An encoder's glass disc must turn exactly with a motor shaft, yet come off for service. The shaft ends in a 1:10 taper with an M4 thread in its tip. The taper is 9 mm across at 14 mm from the tip, and runs on 1 mm further to a 16 mm neck. Counting from the 9 mm section toward the tip, two bearings of 12 mm bore, to be bonded on, lie at 3.5 to 8.5 and 10 to 15 mm, and the disc, 1 mm thick with a 12 mm bore, is glued on at 17.6 mm. The disc is centred under a camera before its adhesive cures, and needs 0.2 mm of movement each way. Speed is up to 3000 rpm and the load is only bearing friction; 30,000 are needed a year.

Runout of the taper against the bearing journal would wobble the whole encoder, so both are turned in one chucking. Stainless 303 cuts cleanly and needs no plating.

The journal is 11.98 mm, which leaves 0.02 mm for adhesive. Beside the 9 mm taper that makes a wall of 1.5 mm. A 14.5 mm shoulder at 15 mm stops the rear bearing at its inner ring only. Behind it a 20 mm flange gives the disc a broad face to be glued to. The pilot inside the disc is 11.6 mm, which gives the 0.2 mm for centring, so the second chucking need not be as true.

The taper's bore ends at 15 mm, 1 mm beyond the shaft's tip, and the hub's front end stands 1 mm clear of the neck, so the hub seats on the taper and never bottoms.

A 1:10 taper locks by friction. The 4 mm end web therefore has an M6 thread: the M4 screw passes through it and pulls the hub on under its wide head, and an M6 screw in its place pushes the hub off.

The model, in OpenSCAD:

```openscad
// Encoder hub.

$fn = 96;

ENCODER_AT = 113;
ENCODER_BEARING = [12, 21, 5];
TAPER_AT = 111.5;
TAPER_D = 9;
TAPER = 1 / 10;
ENCODER_LONG = 18.5;
DISC_ROOM_DEEP = 5;
DISC_BORE = 12;
DISC_AT = 129.1;
DISC_SHIFT = 0.2;  // room to centre the disc by its tracks
HUB_END = 130.5;
HUB_WEB = 4;
HUB_SHOULDER_D = 14.5;
HUB_FLANGE_D = 20;
BOND_GAP = 0.02;
BACK_OFF = 6;  // an M6 screw in place of the M4, whose wide head covers this thread, pushes the hub off its taper

function taper_r(x) = (TAPER_D - (x - TAPER_AT) * TAPER) / 2;

DISC_FLOOR = ENCODER_LONG - DISC_ROOM_DEEP;
HUB_LONG = HUB_END - TAPER_AT;
HUB_JOURNAL = ENCODER_BEARING[0] - BOND_GAP;
HUB_SHOULDER_AT = ENCODER_AT + DISC_FLOOR - TAPER_AT;
HUB_DISC_AT = DISC_AT - TAPER_AT;

// half section (r, z), from the front face round to the bore
HUB_FRONT = [
    [HUB_JOURNAL / 2 - 0.3, 0],
    [HUB_JOURNAL / 2, 0.5],
    [HUB_JOURNAL / 2, HUB_SHOULDER_AT],
    [HUB_SHOULDER_D / 2, HUB_SHOULDER_AT],
    [HUB_SHOULDER_D / 2, HUB_SHOULDER_AT + 0.8],
    [HUB_FLANGE_D / 2, HUB_SHOULDER_AT + 0.8],
    [HUB_FLANGE_D / 2, HUB_DISC_AT]
];
HUB_PILOT_R = DISC_BORE / 2 - DISC_SHIFT;
HUB_REAR = [
    [HUB_PILOT_R, HUB_DISC_AT],
    [HUB_PILOT_R, HUB_LONG - 0.3],
    [HUB_PILOT_R - 0.3, HUB_LONG]
];
HUB_BORE = [
    [BACK_OFF / 2, HUB_LONG],
    [BACK_OFF / 2, HUB_LONG - HUB_WEB],
    [taper_r(HUB_END - HUB_WEB), HUB_LONG - HUB_WEB],
    [taper_r(TAPER_AT + 0.3), 0.3],
    [TAPER_D / 2 + 0.3, 0]
];

module hub() {
    rotate_extrude()
        polygon(concat(HUB_FRONT, HUB_REAR, HUB_BORE));
}

hub();
```
